A transformer's input voltage is set by bolting a cable lug to one of seven points on each coil. Design the connection point; we use 6,300 a year.

Datum: the coil's front face, at mid-height of one turn. The turn is four bare aluminium strands side by side, 31 high in all, and the point is welded across them. Neighbouring points sit one turn higher or lower and at least 40 to the side. The next one directly above is 93 away.

The lug is tinned copper, 24 wide with a 10.5 hole, and is clamped by an upright M10 bolt, 50 long, at 15 N m. The lug lies under the point and is turned to the right, seen from the front; its barrel, 16.5 across, ends 55 from the hole. A washer 30 across lies under the bolt's head, and a conical spring washer under the nut. Current is 208 A, continuous. The outdoor air is warm, and the coil may run 150 K hotter.

Live bars of another phase stand 84 in front of the coil, and 25 of air must remain. The joint will be undone and remade over the years.

A closed eye on a short stem can't spread under the bolt. At 6,300 a year the shape pays for its own extrusion in 6101-T6, which conducts well and is harder than pure aluminium. Each loop is a slice of it, faced flat at both ends.

The slice is 29 high. That reaches across all four strands for the weld and leaves 1 mm to the turns above and below. Between loops in one column, 64 mm remains to insert the bolt.

The eye is 24 across, like the lug, with an 11 mm hole, giving a contact face of 357 mm². At 15 N m the bolt clamps with about 7.5 kN, or 21 MPa. In air of 40 °C the coil may reach 190 °C, where 6101-T6 softens over the years to a yield of about 50 MPa, still twice that pressure. The conical washer takes up the 0.06 mm by which the eye outgrows the steel bolt. The eye's centre stands 30 out, so the large washer clears the coil by 15 mm and the live bars by 39 mm. The lug reaches further: straight ahead it would end 85 mm out and touch the live bars. Turned 67° to 90° to the right, it ends at most 59 mm out and keeps 25 mm. Nothing on the loop holds it there, so the instructions for changing taps must give that angle.

The 10 mm stem carries 208 / 290 = 0.7 A/mm². The eye is tinned before welding; the stem stays bare.

CAD program (FreeCAD, mm):

```python
"""Tap loop. A closed eye for an upright M10 bolt, 2 mm short of its turn's height. Both ends are faced flat and tinned: 357 mm2 each, 21 MPa at 15 N m.

It is plated loose. On the winder, copper chill jaws grip the eye and keep its tin from melting while the bare stem is welded
across all four stripped strands, before the turn is laid down on an aramid patch."""

import FreeCAD as App
import Part
from FreeCAD import Vector

CLEARANCE_HOLE = {6: 8, 8: 9, 10: 11, 12: 13.5}
LOOP_D, LOOP_H, LOOP_REACH, LOOP_STEM, LOOP_NECK_R = 24, 29, 30, 10, 4

eye_base = Vector(-LOOP_REACH, 0, -LOOP_H / 2)

stem = Part.makeBox(LOOP_REACH, LOOP_STEM, LOOP_H, Vector(-LOOP_REACH, -LOOP_STEM / 2, -LOOP_H / 2))
eye = Part.makeCylinder(LOOP_D / 2, LOOP_H, eye_base)
loop = stem.fuse(eye).removeSplitter()

# the two upright edges where the stem meets the eye
neck = [e for e in loop.Edges if abs(e.Length - LOOP_H) < 1e-4 and e.CenterOfMass.x < -1]
loop = loop.makeFillet(LOOP_NECK_R, neck)

loop = loop.cut(Part.makeCylinder(CLEARANCE_HOLE[10] / 2, LOOP_H, eye_base))

result = loop
Part.show(result)
```
